In each front corner of an autonomous truck a shelf carries a swivel castor and a safety scanner, both hung beneath it. The corners are mirror images; one part for both would be welcome.

Zero is where the bulkhead's front face meets the partition's outer face; x runs forward, y outward. The shelf is fixed to both and to the skirt. The skirt's inside lies at y = 211 along the side, turns R94 about (216.2, 117), runs straight, 6° off square, to y = 83 and goes on at R2,594 about (-2,265.5, -188).

Castor: top plate 110 x 135 with M10 threads at ±40 in x and ±52.5 in y about (136.5, 105). It is bolted from above and pushes up with at most 5 kN.

Scanner: centre (254.8, 163), aimed 50° outward from x. Two M5 threads lie 26 to each side, across its aim. Its M12 plug leaves 14 ahead of centre.

Dry indoor floors. 600 a year.

A flat plate turned over fits the other corner, so one laser-cut part does for both, provided nothing is countersunk or bent. All holes are plain: 11 for the castor's M10, 5.5 for the scanner's M5, and 18 for its plug.

The thickness follows from the castor. Take a strip as wide as its plate, 110, across the 211 mm from partition to skirt, and treat it as resting freely at the ends. 5 kN in its middle then gives 100 MPa at 12 mm and a sag of 0.3 mm. The welded edges make the real figures smaller. S355 matches the frame it is welded into.

The outline follows the skirt's inside with 0.2 mm of play, so the skirt slips over the shelf before welding and is held to its curve. The coating follows after welding.

The part in CadQuery (millimetres):

```python
"""Castor shelf, drawn in the truck's coordinates: the brief's zero lies at x = 165.5, y = 188."""

import math
import cadquery as cq

SIDES = (-1, 1)  # near, far
CLEAR = {3: 3.4, 4: 4.5, 5: 5.5, 6: 6.6, 8: 9, 10: 11, 12: 13.5, 16: 17.5}  # clearance holes, ISO 273
PLATE = 8
THICK = 12
MAST_X = 92
OUTER_D = 131
MAST_FRONT = MAST_X + OUTER_D / 2
HALF = 405
SKIRT_FRONT = 500
CORNER_R = 100
BOW_R = 2600
BOW = 6
SKIRT_T = 6
WALL_X = MAST_FRONT + PLATE
PARTITION_Y = 180
CASTOR_X = 302
CASTOR_Y = 293
CASTOR_HOLES = (40, 52.5)
SCANNER_W = 80
SCANNER_AIM = 50
SCANNER_SCREW = 26
SCANNER_LEAD = 14
PLUG_WAY = 18


def sin(a):
    return math.sin(math.radians(a))


def cos(a):
    return math.cos(math.radians(a))


def tan(a):
    return math.tan(math.radians(a))


def circle_of(pcd, count, start=0, centre=(0, 0)):
    return [(centre[0] + pcd / 2 * cos(start + k * 360 / count), centre[1] + pcd / 2 * sin(start + k * 360 / count)) for k in range(count)]


def corners(u, v, centre=(0, 0)):
    return [(centre[0] + a * u, centre[1] + b * v) for a in SIDES for b in SIDES]


def corner_centre(front):
    apex = front + BOW_R * (1 / cos(BOW) - 1)
    return apex - HALF * tan(BOW) - CORNER_R * tan(45 - BOW / 2), HALF - CORNER_R


CORNER_AT = corner_centre(SKIRT_FRONT)
SCANNER_AT = circle_of(2 * CORNER_R - SCANNER_W, 1, SCANNER_AIM, CORNER_AT)[0]  # its head lies flush with the skirt

inset = SKIRT_T + 0.2
near = PARTITION_Y + PLATE
bow_r = BOW_R - inset
corner_r = CORNER_R - inset
bow_start = math.degrees(math.asin(near / bow_r))


def on_bow(angle):
    return circle_of(2 * bow_r, 1, angle, (SKIRT_FRONT - BOW_R, 0))[0]


def on_corner(angle):
    return circle_of(2 * corner_r, 1, angle, CORNER_AT)[0]


shelf = (
    cq.Workplane("XY")
    .moveTo(WALL_X, near)
    .lineTo(*on_bow(bow_start))
    .threePointArc(on_bow((bow_start + BOW) / 2), on_bow(BOW))
    .lineTo(*on_corner(BOW))
    .threePointArc(on_corner((BOW + 90) / 2), on_corner(90))
    .lineTo(WALL_X, HALF - inset)
    .close()
    .extrude(THICK)
    .faces(">Z")
    .workplane(origin=(0, 0, 0))
    .pushPoints(corners(*CASTOR_HOLES, (CASTOR_X, CASTOR_Y)))
    .hole(CLEAR[10])
    .pushPoints(circle_of(2 * SCANNER_SCREW, 2, SCANNER_AIM + 90, SCANNER_AT))
    .hole(CLEAR[5])
    .pushPoints(circle_of(2 * SCANNER_LEAD, 1, SCANNER_AIM, SCANNER_AT))
    .hole(PLUG_WAY)
)

result = shelf
```
